The back of a toy robot's round head closes against a front half at z = 0 (x across, y above the floor, z forward). The outline there is an ellipse 76 mm wide and 68.6 mm high, centred at y = 158 and cut off flat at x = ±35.3. It holds a 28 × 5 mm speaker that must be heard behind the robot, and half of two ear caps on the axis y = 158, whose flanges are 31.2 mm across and 1.3 mm thick from x = ±30.5 outward. A crown insert rests in the top with its foot at y = 180.2. The head is held in the torso's 34.8 mm neck hole, in a 1.6 mm deck with its top at y = 126.7, and a gear case 25.4 × 17.6 mm passes up through it. Two ears of that case, with rear faces at z = −2, are fixed here at x = ±15.4, y = 135. Children drop it; 200,000 are needed a year.

Every feature of this half can be formed along z, so it is one ABS moulding that opens front to back, with a 1.6 mm wall that takes knocks.

The neck is half a tube of 17.3 mm radius. Its flange of 18.8 mm radius lies under the deck and overlaps the hole's edge by 1.4 mm, so the closed head can't be pulled out. The 31.6 mm bore passes the gear case, whose diagonal is 30.9 mm.

The speaker drops into a ring of 28.2 mm bore between two screw bosses, and sounds through 16 holes of 1.8 mm. Ribs stand behind the ears' flanges, and two small shelves carry the crown's foot.

Four screws join the halves. Their heads sink into 4.2 mm wells on this side, which leaves the face clean. Two more bosses, with 1.6 mm pilot holes, end at z = −2 to take the gear case's ears.

CAD program (build123d, mm):

```python
"""Head back."""

import math
from functools import cache
from build123d import *

FRONT, BACK = 1, -1
CUT = Mode.SUBTRACT
KEEP = Mode.INTERSECT
WALL = 1.6
RIB = 1.2
DRAFT, BORE_DRAFT = 1, 0.8  # degrees
GAP, PLAY = 0.1, 0.3  # round a trapped piece; between pieces that move
RELIEF = 0.5  # height of panels and lines
PILOT, CLEAR, WELL = 1.6, 2.2, 4.2
BOSS, WELL_BOSS, SPIGOT, SPIGOT_H, SEAT = 4.4, 6.6, 3.6, 1, 2.5
HEAD_Y, HEAD_R, HEAD_H = 158, 38, 34.3  # centre, radius, half height
NECK_R, NECK_BORE, NECK_FLANGE, NECK_TOP = 17.3, 15.8, 18.8, 131
DECK = {FRONT: 123.8, BACK: 126.7}  # top of the torso round the neck
CHIN_W, CHIN_Y, CHIN_Z = 24.6, (124.3, 132), 27
BROW_W, BROW_Y, BROW_R = 46.6, 176.5, 8
JAW_LINE = [(-26, 129), (-21, 133.2), (-14, 135.7), (-7, 134.9), (0, 134.1), (7, 134.9), (14, 135.7), (21, 133.2), (26, 129)]
EYE = [(7.4, 160.7, 1.3), (16.5, 154.4, 12), (25.6, 153.8, 4.5), (29.6, 167, 1.7)]  # corners: x, y, radius
EYE_SCREWS = [((x * s, y), seat) for x, y, seat in ((13, 170.5, 25.4), (23.5, 148.3, 19.6)) for s in (1, -1)]  # above and below each eye
EAR_R = 14.3
EAR_FLANGE_T = 1.3
EAR_COLLAR = 15.5
EAR_X = 30.5
EAR_FACE = 35.3
EAR_TIP = 40
CROWN_W = 28.4
CROWN_FRONT_W = 22
CROWN_R = 24.3
CROWN_FOOT = 180.2
HEAD_SCREWS = [(x * s, y) for x, y in ((22, 177), (23, 140)) for s in (1, -1)]
SPEAKER_D = 28
SPEAKER_RIM = 2
SPEAKER_RIM_T = 1.1
SPEAKER_SEAT = 27.4
SPEAKER_SCREWS = [(s * 16.5, HEAD_Y) for s in (1, -1)]
GRILLE, GRILLE_HOLE = ((0, 1), (5, 5), (10, 10)), 1.8  # radius and count of each ring
LUG_X = 15.4
LUG_T = 2
HEAD_MOUNTS, TORSO_MOUNTS = ([(s * LUG_X, y) for s in (1, -1)] for y in (135, 77))


def polar(radius, degrees):
    return radius * math.cos(math.radians(degrees)), radius * math.sin(math.radians(degrees))


def level(z):
    return Plane.XY.offset(z)


def peg(at, d, z0, z1, draft=0.0):
    """A round post or hole along z. It is d across at z0 and widens toward z1 by the draft."""
    plane, length = Plane((*at, z0), x_dir=(0.6, 0.8, 0), z_dir=(0, 0, z1 - z0)), abs(z1 - z0)
    if draft:
        return Solid.make_cone(d / 2, d / 2 + length * math.tan(math.radians(draft)), length, plane)
    return Solid.make_cylinder(d / 2, length, plane)


def upright(d, y0, y1):
    """A round bar or bore on the robot's vertical axis."""
    return Solid.make_cylinder(d / 2, y1 - y0, Plane((0, y0, 0), x_dir=(1, 0, 0), z_dir=(0, 1, 0)))


def outline(corners, inset=0.0, drawn=0.0, z=lambda y: 0.0):
    """A closed line through rounded corners (x, y, radius, crest), anticlockwise. Each edge moves in by inset and by its crest times drawn."""
    points = [Vector(c[0], c[1]) for c in corners]
    ways = [(b - a).normalized() for a, b in zip(points, points[1:] + points[:1])]
    moves = [inset + drawn * (c[3] if drawn else 0) for c in corners]
    points = [p + (ways[k] * moves[k - 1] - ways[k - 1] * moves[k]) / ways[k - 1].cross(ways[k]).Z for k, p in enumerate(points)]
    arcs = []
    for k, p in enumerate(points):
        half = math.radians(ways[k - 1].get_angle(ways[k])) / 2
        room = min((p - points[k - 1]).length, (p - points[(k + 1) % len(points)]).length)
        reach = min(max(corners[k][2] - inset, 0.5) * math.tan(half), 0.45 * room)
        middle = p + (ways[k] - ways[k - 1]).normalized() * reach * math.tan(half / 2)
        arcs.append([Vector(q.X, q.Y, z(q.Y)) for q in (p - ways[k - 1] * reach, middle, p + ways[k] * reach)])
    return Wire([e for a, b in zip(arcs, arcs[1:] + arcs[:1]) for e in (Edge.make_three_point_arc(*a), Edge.make_line(a[2], b[0]))])


def box_corners(x0, x1, y0, y1, radius=0.5):
    return [(x0, y0, radius), (x1, y0, radius), (x1, y1, radius), (x0, y1, radius)]


def prism(corners, z0, z1, draft=0.0, inset=0.0):
    """Rounded corners extruded from z0 to z1, narrowing toward z1 by the draft."""
    with BuildPart() as part:
        with BuildSketch(level(z0)):
            add(Face(outline(corners, inset)))
        extrude(amount=abs(z1 - z0), dir=(0, 0, math.copysign(1, z1 - z0)), taper=draft)
    return part.part


def block(x0, x1, y0, y1, z0, z1, draft=0.0):
    """A rib or pocket with square corners from z0 to z1, narrowing toward z1 by the draft."""
    length, lean = abs(z1 - z0), abs(z1 - z0) * math.tan(math.radians(draft))
    way = math.copysign(1, z1 - z0)
    plane = Plane((x0, y1 if way > 0 else y0, z0), x_dir=(1, 0, 0), z_dir=(0, -way, 0))
    return Solid.make_wedge(x1 - x0, length, y1 - y0, lean, lean, x1 - x0 - lean, y1 - y0 - lean, plane)


def flipped(corners):
    """The same corners on the other side of the robot."""
    return [(-c[0], *c[1:]) for c in reversed(corners)]


def bosses(spots, side, reach, heads=BACK):
    """Screw bosses from the seam to the wall: wide ones round the wells on the side of the heads, slim ones on the other."""
    return [peg(at, WELL_BOSS if side == heads else BOSS, 0, side * reach, BORE_DRAFT) for at in spots]


def pilot(at, z0, z1):
    return peg(at, PILOT, z0, z1, -BORE_DRAFT)


def screw_seats(spots, side, depths, heads=BACK):
    """In the part being built: socket, seat and well on the side of the screws' heads; spigot and pilot hole on the other."""
    if side == heads:
        add([peg(at, SPIGOT + 2 * GAP, 0, side * SPIGOT_H) for at in spots], mode=CUT)
        add([peg(at, WELL, side * SEAT, side * 45, BORE_DRAFT) for at in spots], mode=CUT)
        add([peg(at, CLEAR, 0, side * (SEAT + 1)) for at in spots], mode=CUT)
    else:
        add([peg(at, SPIGOT, 0, heads * SPIGOT_H, -12) for at in spots])  # tapered to lead in
        add([pilot(at, heads * SPIGOT_H, side * depth) for at, depth in zip(spots, depths)], mode=CUT)


def turned(points, axis=Axis.Z, plane=Plane.XZ):
    """A profile of straight lines (radius, height) revolved about an axis."""
    with BuildPart() as part:
        with BuildSketch(plane):
            Polygon(*points, align=None)
        revolve(axis=axis)
    return part.part


@cache
def skull(grown=0.0, seam=-90):
    """The head's ball, larger all round by grown."""
    with BuildPart() as ball:
        with BuildSketch(Plane.XY.rotated((0, seam, 0))):
            with Locations((0, HEAD_Y)):
                Ellipse(HEAD_R + grown, HEAD_H + grown)
            split(bisect_by=Plane.YZ)
        revolve(axis=Axis.Y)
    return ball.part


def skull_z(at, grown=0.0):
    """How far the head's ball stands from the seam at a point of the face."""
    return math.sqrt((HEAD_R + grown) ** 2 * (1 - ((at[1] - HEAD_Y) / (HEAD_H + grown)) ** 2) - at[0] ** 2)


def crown_plan(grown=0.0):
    """The crown's outline seen from above, as an upright prism."""
    wide, narrow = CROWN_W / 2 + grown, CROWN_FRONT_W / 2 + grown
    with BuildPart() as plan:
        with BuildSketch(Plane.XZ.offset(-CROWN_FOOT)) as sketch:
            Polygon((wide, 0), (narrow, CROWN_R + 2), (-narrow, CROWN_R + 2), (-wide, 0), (-narrow, -CROWN_R - 2), (narrow, -CROWN_R - 2), align=None)
            Circle(CROWN_R + grown, mode=KEEP)
            fillet([v for v in sketch.vertices() if abs(v.Y) > 5 and abs(v.X) > 5], 2 + grown)
        extrude(amount=-20, taper=DRAFT)
    return plan.part


def eye_windows(grown=0.0):
    return [prism(corners, 14, 39, BORE_DRAFT, -grown - 0.2) for corners in (EYE, flipped(EYE))]


def ear_bar(radius, x0, x1):
    return [Solid.make_cylinder(radius, x1 - x0, Plane((s * x0, HEAD_Y, 0), x_dir=(0, 1, 0), z_dir=(s, 0, 0))) for s in (1, -1)]


def grille():
    return [(x, HEAD_Y + y) for radius, count in GRILLE for x, y in (polar(radius, 90 + 360 * k / count) for k in range(count))]


side = BACK

seam = 90 * side
flange_top = DECK[side] - WALL - 2 * PLAY
with BuildPart() as room:
    add(skull(-WALL, seam))
    seat = EAR_X + EAR_FLANGE_T + GAP + PLAY
    add(block(-seat, seat, 100, 220, -side, side * 45, DRAFT), mode=KEEP)
    add(upright(2 * NECK_BORE, 115, NECK_TOP + 4))
    add(bosses(HEAD_SCREWS, side, 35), mode=CUT)
    for s in (1, -1):
        ribs = sorted((s * (EAR_X - GAP - RIB - 0.3), s * (EAR_X - GAP + 0.15)))
        add([block(*ribs, *sorted((HEAD_Y + up * (EAR_R - 1.3), HEAD_Y + up * 25)), side * 18, 0, BORE_DRAFT) for up in (1, -1)], mode=CUT)  # behind the ear's flange
        add(block(s * 6 - 0.8, s * 6 + 0.8, CROWN_FOOT - 4, CROWN_FOOT, side * 32, side * 20, BORE_DRAFT), mode=CUT)  # shelf for the crown
    if side == FRONT:
        add(block(-CHIN_W / 2 + WALL, CHIN_W / 2 - WALL, CHIN_Y[0] + WALL, CHIN_Y[1] - WALL, 0, CHIN_Z - WALL, DRAFT))
        add([peg(at, BOSS, seat, 40, BORE_DRAFT) for at, seat in EYE_SCREWS], mode=CUT)
    else:
        with BuildPart(mode=CUT):  # ring in which the speaker lies
            add(peg((0, HEAD_Y), SPEAKER_D + 2 * GAP + 2 * RIB, -SPEAKER_SEAT + SPEAKER_RIM_T, -40, DRAFT))
            add([peg(at, BOSS, -SPEAKER_SEAT + SPEAKER_RIM_T, -40, BORE_DRAFT) for at in SPEAKER_SCREWS])
            add(peg((0, HEAD_Y), SPEAKER_D + 2 * GAP, -SPEAKER_SEAT, -20), mode=CUT)
            add(peg((0, HEAD_Y), SPEAKER_D - 1.2 * SPEAKER_RIM, -SPEAKER_SEAT, -41, -DRAFT), mode=CUT)
        add([peg(at, BOSS, -LUG_T, -35, BORE_DRAFT) for at in HEAD_MOUNTS], mode=CUT)
with BuildPart() as shell:
    add(skull(0, seam))
    if side == FRONT:
        with BuildPart():  # raised brow and jaw
            add(prism(box_corners(-BROW_W / 2, BROW_W / 2, BROW_Y, 210, BROW_R), -1, 42))
            with BuildSketch(level(-1)):
                with BuildLine():
                    Spline(*JAW_LINE)
                    Polyline(JAW_LINE[-1], (JAW_LINE[-1][0], 120), (JAW_LINE[0][0], 120), JAW_LINE[0])
                make_face()
            extrude(amount=43)
            add(skull(RELIEF, seam), mode=KEEP)
        add(prism(box_corners(-CHIN_W / 2, CHIN_W / 2, *CHIN_Y, 1.8), 8, CHIN_Z, DRAFT))
    add(ear_bar(EAR_COLLAR, EAR_X, EAR_TIP))
    add(turned([(0, flange_top - WALL), (NECK_FLANGE, flange_top - WALL + 0.5), (NECK_FLANGE, flange_top + 0.2), (NECK_R, flange_top + 0.3), (NECK_R, NECK_TOP),
                (0, NECK_TOP)], Axis.Y, Plane.XY))
    add(block(-EAR_FACE, EAR_FACE, 100, 220, 0, side * 45, DRAFT), mode=KEEP)
    add(room.part, mode=CUT)
    add(ear_bar(EAR_R + GAP, EAR_X + 0.5, EAR_TIP), mode=CUT)
    add(crown_plan(GAP), mode=CUT)
    screw_seats(HEAD_SCREWS, side, [8] * 4)
    if side == FRONT:
        add(eye_windows(GAP), mode=CUT)
        add([pilot(at, seat, seat + 5.2) for at, seat in EYE_SCREWS], mode=CUT)
    else:
        add([peg(at, GRILLE_HOLE, -33, -40) for at in grille()], mode=CUT)
        add([pilot(at, -SPEAKER_SEAT + SPEAKER_RIM_T, -skull_z(at) + 1.2) for at in SPEAKER_SCREWS], mode=CUT)
        add([pilot(at, -LUG_T, -9) for at in HEAD_MOUNTS], mode=CUT)

result = shell.part
```
